Background: the inner rings of a ball screw's fixed bearings are clamped through a sleeve, and this part does the clamping on the screw's end.

- Shaft thread M12 x 1, 12 mm long.
- The sleeve it presses on is 16 mm across.
- Along the shaft there are 9 mm between the sleeve and a coupling. The coupling is fitted later.
- Four M4 screw heads, 7 mm across on a 37 mm circle, stand 3.5 mm into that space from the sleeve's end.
- Thrust up to 3,000 N; 3,000 rpm, with constant reversing. It must not work loose, yet must come off for a bearing change.
- Fitted with ordinary hand tools.
- 600 a year.

Bought slotted nuts need a special spanner, and the fitter has ordinary tools. So this is a hexagon, 19 mm across flats and 8 mm long, which leaves 1 mm to the coupling. Its corners reach 11 mm from the axis and the screw heads begin at 15 mm, so there is 4 mm for the wall of a socket.

Hexagon bar in C45 gives the flats for nothing. The nut is faced and tapped in one chucking, so that its face is square to the thread; a skew face would bend the shaft as it clamps. Unmarked, the nut looks the same from both ends, and the fitter can't tell this face from the parted one. So the parted face has a mark, a drilled dimple 1 mm across and 0.3 mm deep at 7.5 mm from the axis, and that face goes toward the coupling. The faces are chamfered to 18 mm across, which still covers the 16 mm sleeve.

Reversing would loosen a plain nut. An M3 cross thread in the middle of one flat takes a set screw with a soft tip, which locks on the shaft's thread without spoiling it. Blackening protects the steel.

CAD program (CadQuery, mm):

```python
"""Locknut. M12 x 1, locked by a set screw in one flat."""

from math import radians, tan
import cadquery as cq

FIXED_BORE = 12
LOCKNUT_AF = 19
LOCKNUT_FACE = 18
LOCKNUT_L = 8
SET_SCREW_D = 3
MARK_D, MARK_DEPTH, MARK_OUT = 1, 0.3, 7.5  # left by a drill's point, so far out from the axis

flat, corner = LOCKNUT_FACE / 2, LOCKNUT_AF / 2 + 2.5
rise = (corner - flat) * tan(radians(30))
turned = (
    cq.Workplane("XZ")
    .polyline([
        (FIXED_BORE / 2, 0),
        (flat, 0),
        (corner, rise),
        (corner, LOCKNUT_L - rise),
        (flat, LOCKNUT_L),
        (FIXED_BORE / 2, LOCKNUT_L),
    ])
    .close()
    .revolve(360, (0, 0, 0), (0, 1, 0))
)

set_screw = (
    cq.Workplane("XZ", origin=(0, LOCKNUT_AF / 2, LOCKNUT_L / 2))
    .circle(SET_SCREW_D / 2)
    .extrude(LOCKNUT_AF / 2)
)

# marks the parted face, which goes toward the coupling
mark = (
    cq.Workplane("XZ", origin=(MARK_OUT, 0, 0))
    .polyline([(0, 0), (MARK_D / 2, 0), (0, MARK_DEPTH)])
    .close()
    .revolve(360, (0, 0, 0), (0, 1, 0))
)

nut = (
    cq.Workplane("XY")
    .polygon(6, LOCKNUT_AF, circumscribed=True)
    .extrude(LOCKNUT_L)
    .rotate((0, 0, 0), (0, 0, 1), 30)
    .intersect(turned)
    .cut(set_screw)
    .cut(mark)
)

result = nut
```
